When a lift table is closed, its deck rests on four posts so that no oil carries the load. This part is the post at the roller end, used on both sides.

- Stand on the base's end rail, whose flat leg is 8 mm above the floor. The post's axis is 18 mm from the inner face of the rail's upright leg. The rail is a rolled 80 × 80 × 8 mm angle, with a root radius of 10 mm between its legs.
- Carry a 10 mm thick cap with an M10 thread right through it. The cap's top must be 386 mm above the floor. An eye bolt for slinging ends 1 mm below the cap.
- Bear 4.5 kN downward, when a 400 kg pallet load crosses the deck's edge near one post.
- Bear 1.7 kN of pull when the table, at most 700 kg, hangs from four eye bolts.
- Indoors, 5 to 40 °C, dusty.
- Quantity: 600 a year.

Height and room decide this post more than load does. I use 30 × 30 × 3 mm square tube in S235, sawn square, bevelled at the foot, welded to the rail and powder-coated.

The length is 386 − 10 − 8 = 368 mm. The square cut at the top takes the cap without further machining; the foot needs a bevel as well.

The upright leg is 18 mm from the axis. A 30 mm tube leaves 3 mm there; a 40 mm tube would run into the leg. But the rail's root radius reaches 7 mm under the 30 mm tube, and is 2.9 mm high at its outer face, so a square foot can't sit flat on the rail. The foot therefore has a bevel on the side toward the upright leg, 4 mm high and reaching 8 mm in from the tube's outer face, where it clears the radius by 1.1 mm. The section has about 300 mm², so 4.5 kN gives 15 N/mm². The bevel leaves about 190 mm² of it standing on the rail, which makes 24 N/mm² on average at the foot, against a yield strength of 235 N/mm². Even as a column that is free at the top, it has an Euler load above 100 kN. The pull in slinging is smaller still, and passes through the welds at both ends.

A hollow section also gives the eye bolt's tip somewhere to go below the cap. The cap's through thread lets air out while the ends are welded, so the tube needs no vent of its own.

CAD program (OpenSCAD, mm):

```openscad
// Right post, drawn lying along y with its middle on the origin; in the table it stands upright,
// with its foot at -y and the rail's upright leg toward +x.

$fn = 96;

RAIL_T = 8;
RIGHT_POST = [30, 30, 3];
FOOT_BEVEL = [8, 4];  // in from the outer face, and high: clears the rail's root radius
POST_CAP_T = 10;
CLOSED_H = 400;
DECK_T = 4;
DECK_UNDER = CLOSED_H - DECK_T;
PAD_T = 10;
POST_L = DECK_UNDER - PAD_T - POST_CAP_T - RAIL_T;
eps = 0.01;

module rounded_rectangle(wide, high, radius) {
    offset(r = radius)
        square([wide - 2 * radius, high - 2 * radius], center = true);
}

module tube(size, length) {
    wide = size[0];
    high = size[1];
    wall = size[2];

    rotate([90, 0, 0])
        difference() {
            linear_extrude(height = length, center = true)
                rounded_rectangle(wide, high, 2 * wall);
            linear_extrude(height = length + 2 * eps, center = true)
                rounded_rectangle(wide - 2 * wall, high - 2 * wall, wall);
        }
}

module foot_bevel(reach, high) {
    // The triangle runs on past the tube's faces, for a clean cut.
    translate([RIGHT_POST[0] / 2, -POST_L / 2, 0])
        linear_extrude(height = RIGHT_POST[1] + 2 * eps, center = true)
            polygon([[-2 * reach, -high], [reach, -high], [reach, 2 * high]]);
}

difference() {
    tube(RIGHT_POST, POST_L);
    foot_bevel(FOOT_BEVEL[0], FOOT_BEVEL[1]);
}
```
